At the end of a crawler's lift sits a block that holds camera and floodlight level. Datum: the arm's front pivot.

- **Arm:** M8 x 1 pivot screws on the datum axis, faces 34 out.
- **Links:** M8 x 1, 49 ahead, 24 below, faces 40 out. A cross bar, 8 long and 14 high, joins them 31 behind these pivots and swings with them from level to 80° down.
- **Cable:** an M12 x 1 fitting from behind, at pivot height, 17 ahead; it feeds both lamps and camera.
- **Camera, 2 kg:** face 62 ahead, axis 37 below, 20 mm spigot; clamps on M4, 16.5 to each side, 35.5 above and below the axis.
- **Floodlight:** seated 11 above; two M3, 35 ahead, 19 out.
- **Front face:** six spare M3 threads, closed by short screws: 35 and 26 out at 5 above, 31 out at 15 below.

Folded, the front tyres (116 across, from 31 out) centre 6 ahead and 109 below. The hull's nose reaches 46 ahead at 61 below and 56 ahead at 109 below; the lifting bridge on it reaches 44.5 ahead at 50 below. Inside stays dry at 50 m. Quantity: 200 a year.

Five neighbours and a dry wire room meet here, so the carrier is one block of 6061-T6, profiled from its flanks, pocketed and anodised.

Two lugs, 11 thick and 46 apart, take the arm's pivots and leave the cable free between them. The wires part in a pocket 33 x 20, open at the top, which the floodlight closes on an O-ring. From there a 10.5 bore drops to the camera's axis.

The lower clamp screws sit 72.5 below the pivot, so the foot runs down to 78. Folded, it comes close to tyres and hull. Its back is therefore bevelled to 53 to 56 ahead, and its lower corners are cut by 18, which keeps some 4 clear of both. The links' cross bar swings through the hollow above the foot, and at full lift it clears the back by 1.8.

A screwed port in the back lets the dry room be pressure tested.

The model, in CadQuery:

```python
"""Head carrier."""

import cadquery as cq

LEFT, RIGHT = SIDES = (-1, 1)
PITCH = {2: 0.4, 2.5: 0.45, 3: 0.5, 4: 0.7, 5: 0.8}
SUNK_HEAD = 2.24
CORD_WIDTH, CORD_DEPTH = 2.1, 1.15  # O-ring groove
SEAL_LAND = 1
POCKET_R = 6.5
LINK_OFFSET = (-49, -24)
LIFT_HALF = 40
CORE_HALF = 34
PENETRATOR_D = 12
PIVOT_M = 8
PIVOT_TAP = 7.8
CARRIER_FRONT, CARRIER_REAR, CARRIER_TOP, CARRIER_FOOT, CARRIER_CORNER = -62, -13, 11, -78, 18
CARRIER_BACK = [(CARRIER_REAR, -11), (-32, -13), (-32, -35), (-53, -48), (-53, -64), (-56, CARRIER_FOOT)]
LOOM_SEAT = -17  # the penetrator sits deep between the lugs, which gives the loom room to bend at full lift
LUG_R, LUG_GAP, CAMERA_Z = 9, 46, -37
JUNCTION, JUNCTION_X, JUNCTION_Z, DROP_X = (33, 20, 4.5), -39.5, -8, -50.5
WIRE_BORE, WIRE_BORE_RISE, HEAD_PORT_Z = (13, 12), 2.5, -25
FACE_SCREWS = [(side * y, z) for y, z in [(35, 5), (26, 5), (31, -15)] for side in SIDES]
FLOOD_SCREWS = [(-35, side * 19) for side in SIDES]
MOUNT_SPIGOT = 20
CLAMP_SCREW = (16.5, 35.5)


def drill(body, plane, points, d, depth):
    return body.copyWorkplane(cq.Workplane(plane)).pushPoints(points).hole(d, depth)


def tap(body, plane, points, size, depth, pitch=None):
    """Blind threads, drilled two pitches deeper."""
    pitch = pitch or PITCH[size]
    body = drill(body, plane, points, size, depth)
    return drill(body, plane, points, size - pitch, depth + 2 * pitch)


def junction(grow, depth):
    """The junction's outline, grown all round and sunk from the top."""
    length, width, radius = JUNCTION
    outline = cq.Sketch().rect(length + 2 * grow, width + 2 * grow).vertices().fillet(radius + grow)
    return cq.Workplane("XY", origin=(JUNCTION_X, 0, CARRIER_TOP)).placeSketch(outline).extrude(-depth)


front = cq.Plane(origin=(CARRIER_FRONT, 0, 0), xDir=(0, -1, 0), normal=(-1, 0, 0))
face = cq.Plane(origin=(CARRIER_FRONT, 0, CAMERA_Z), xDir=(0, -1, 0), normal=(-1, 0, 0))
top = cq.Plane(origin=(0, 0, CARRIER_TOP), xDir=(1, 0, 0), normal=(0, 0, 1))

part = (
    cq.Workplane("XZ")
    .polyline([(CARRIER_FRONT, CARRIER_TOP), (CARRIER_FRONT, CARRIER_FOOT), *CARRIER_BACK[::-1], (CARRIER_REAR, CARRIER_TOP)])
    .close()
    .extrude(LIFT_HALF, both=True)
    .edges(cq.selectors.BoxSelector((-54, -1, -49), (-31, 1, -12)))
    .fillet(POCKET_R)
    .edges("|X")
    .edges("<Z")
    .chamfer(CARRIER_CORNER)
)

# lugs with their pivot bores
lugs = (
    cq.Workplane("XZ")
    .moveTo(CARRIER_REAR, LUG_R)
    .lineTo(0, LUG_R)
    .threePointArc((LUG_R, 0), (0, -LUG_R))
    .lineTo(CARRIER_REAR, -LUG_R)
    .close()
    .moveTo(0, 0)
    .circle(PIVOT_M / 2)
    .extrude(CORE_HALF, both=True)
)
gap = (
    cq.Workplane("XY")
    .box(2 * LUG_R - LOOM_SEAT, LUG_GAP, CARRIER_TOP - CARRIER_FOOT, centered=(False, True, False))
    .translate((LOOM_SEAT, 0, CARRIER_FOOT))
)
part = part.union(lugs).cut(gap)

for side in SIDES:
    link = cq.Plane(origin=(LINK_OFFSET[0], side * LIFT_HALF, LINK_OFFSET[1]), xDir=(1, 0, 0), normal=(0, side, 0))
    part = tap(part, link, [(0, 0)], PIVOT_M, PIVOT_TAP, 1)

# camera seat with a lead-in
part = drill(part, face, [(0, 0)], MOUNT_SPIGOT, 2.5).faces("<X").edges("%CIRCLE").chamfer(0.5)

# the loom parts here for floodlight and camera
part = part.cut(junction(0, CARRIER_TOP - JUNCTION_Z))
part = part.cut(junction(SEAL_LAND + CORD_WIDTH, CORD_DEPTH).cut(junction(SEAL_LAND, CORD_DEPTH)))
part = drill(part, cq.Plane.named("YZ", (LOOM_SEAT, 0, 0)), [(0, 0)], PENETRATOR_D, 12)
part = drill(part, cq.Plane.named("XY", (DROP_X, 0, JUNCTION_Z)), [(0, 0)], 10.5, JUNCTION_Z - CAMERA_Z)
part = drill(part, face, [(0, WIRE_BORE_RISE)], *WIRE_BORE)

# test port of the dry room that floodlight, carrier and camera share
part = (
    part.copyWorkplane(cq.Workplane("YZ", origin=(CARRIER_BACK[1][0], 0, HEAD_PORT_Z)))
    .cskHole(5, 5 * SUNK_HEAD, 90, depth=CARRIER_BACK[1][0] - DROP_X)
)

part = tap(part, front, FACE_SCREWS, 3, 6)
part = tap(part, top, FLOOD_SCREWS, 3, 7)
part = tap(part, face, [(s * CLAMP_SCREW[0], CLAMP_SCREW[1]) for s in SIDES], 4, 9)
part = drill(part, face, [(s * CLAMP_SCREW[0], -CLAMP_SCREW[1]) for s in SIDES], 4, 9)

result = part
```
